Design the part that holds and shields the cable harness where it leaves the hollow base axis of a welding robot. Coordinates are from that axis: x forward, y left, z up from the floor.

It mounts on a vertical iron face at y = 42, with M6 threads at x = -48 and -18, both at z = 362. Behind x = 38 that face reaches back only to x = -60, and from z = 347 up to 375; below it the iron stands out to y = 49. One clip, 22 mm bore, must sit on the axis at z = 425; its flat back is at x = 13 and its M5 hole at y = 20. Its screw is driven from behind. A second clip, 13 mm bore, sits behind at y = 24, z = 358; its flat back is at x = -75 and its M5 hole 16 mm higher.

The arm swings past on the left, so within 130 mm of its pivot (x = 150, z = 450) stay below y = 46. Allow 50 N of harness pull at the upper clip. Expect spatter. We need 2,000 a year.

Two clip faces square to x, and one mounting face square to them, suggest a single bent sheet. I use 2.5 mm S355, laser-cut, bent and powder coated, which needs no tool of its own.

The main plate lies on the iron face and ends at y = 44.5, inside the arm's limit. A 24 mm wide tab folds inward to put its inner face at x = 13 for the upper clip. With 50 N at the axis, about 40 mm from the bend, it sees 50 × 40 / (24 × 2.5² / 6) = 80 MPa, well below yield. Slots 3 mm wide on both sides free the tab for bending.

The rear edge folds inward over its full 126 mm height. This flange stiffens the plate and carries the second clip at x = -75. An 8 mm hole through it, at y = 20 and z = 425, lets a driver reach the upper clip's screw.

The part in CadQuery (millimetres):

```python
"""Turret guard. Here x is the brief's x, y is its z, and z runs inward from the plate's outer face: z = 44.5 less the brief's y."""

import cadquery as cq

CLEAR = {3: 3.4, 4: 4.5, 5: 5.5, 6: 6.6, 8: 9, 10: 11, 16: 18}

BOOT_REACH, ARM_REACH = 20, 16
BOSS_Y = 42
GUARD, GUARD_FRONT, GUARD_T, GUARD_SCREWS = (-75, 349, 15.5, 475), 38, 2.5, [(-48, 362), (-18, 362)]
TOP_CLIP_Z, SIDE_CLIP = 425, (24, 358)

t, (x0, z0, x1, z1) = GUARD_T, GUARD
back, front = x0 + 2 * t, x1 - 2 * t  # where the bends begin; their inner radius is one thickness
tab0, tab1 = TOP_CLIP_Z - 12, TOP_CLIP_Z + 12
back_top, tab_top = 2 * t + 26, 2 * t + 44
clip_height = BOSS_Y + t - BOOT_REACH

# The plate and its back flange
guard = (
    cq.Workplane("XZ", origin=(0, z1, 0))
    .moveTo(GUARD_FRONT, 0)
    .lineTo(back, 0)
    .tangentArcPoint((x0, 2 * t), relative=False)
    .lineTo(x0, back_top)
    .lineTo(x0 + t, back_top)
    .lineTo(x0 + t, 2 * t)
    .tangentArcPoint((back, t), relative=False)
    .lineTo(GUARD_FRONT, t)
    .close()
    .extrude(z1 - z0)
    .edges("|Z and >X").fillet(3)
    .edges("|X and >Z").fillet(3)
)

# The opening around the tab
opening = cq.Workplane("XY").box(GUARD_FRONT - front + 13, tab1 - tab0 + 6, 3 * t, centered=(False, True, True))
guard = guard.cut(opening.translate((front - 3, TOP_CLIP_Z, 0)))
guard = (
    guard.edges("|Z")
    .edges(cq.selectors.BoxSelector((GUARD_FRONT - 1, tab0 - 4, -1), (GUARD_FRONT + 1, tab1 + 4, t + 1)))
    .fillet(2)
)

# The tab, folded up at the front
tab = (
    cq.Workplane("XZ", origin=(0, tab1, 0))
    .moveTo(front - 3, 0)
    .lineTo(front, 0)
    .tangentArcPoint((x1, 2 * t), relative=False)
    .lineTo(x1, tab_top)
    .lineTo(x1 - t, tab_top)
    .lineTo(x1 - t, 2 * t)
    .tangentArcPoint((front, t), relative=False)
    .lineTo(front - 3, t)
    .close()
    .extrude(tab1 - tab0)
    .edges("|X and >Z").fillet(3)
)
guard = guard.union(tab)
guard = (
    guard.edges("|Z")
    .edges(cq.selectors.BoxSelector((front - 3.5, tab0 - 4, -1), (front - 2.5, tab1 + 4, t + 1)))
    .fillet(1)
)

# Screw holes
screws = cq.Workplane("XY").pushPoints(GUARD_SCREWS).circle(CLEAR[6] / 2).extrude(t)
top_clip = cq.Workplane("YZ", origin=(x1 - t, 0, 0)).center(TOP_CLIP_Z, clip_height).circle(CLEAR[5] / 2).extrude(t)
side_clip = (
    cq.Workplane("YZ", origin=(x0, 0, 0))
    .center(SIDE_CLIP[1] + ARM_REACH, BOSS_Y + t - SIDE_CLIP[0])
    .circle(CLEAR[5] / 2)
    .extrude(t)
)
driver = cq.Workplane("YZ", origin=(x0, 0, 0)).center(TOP_CLIP_Z, clip_height).circle(8 / 2).extrude(t)  # the driver's way to the top clip

result = guard.cut(screws).cut(top_clip).cut(side_clip).cut(driver)
```
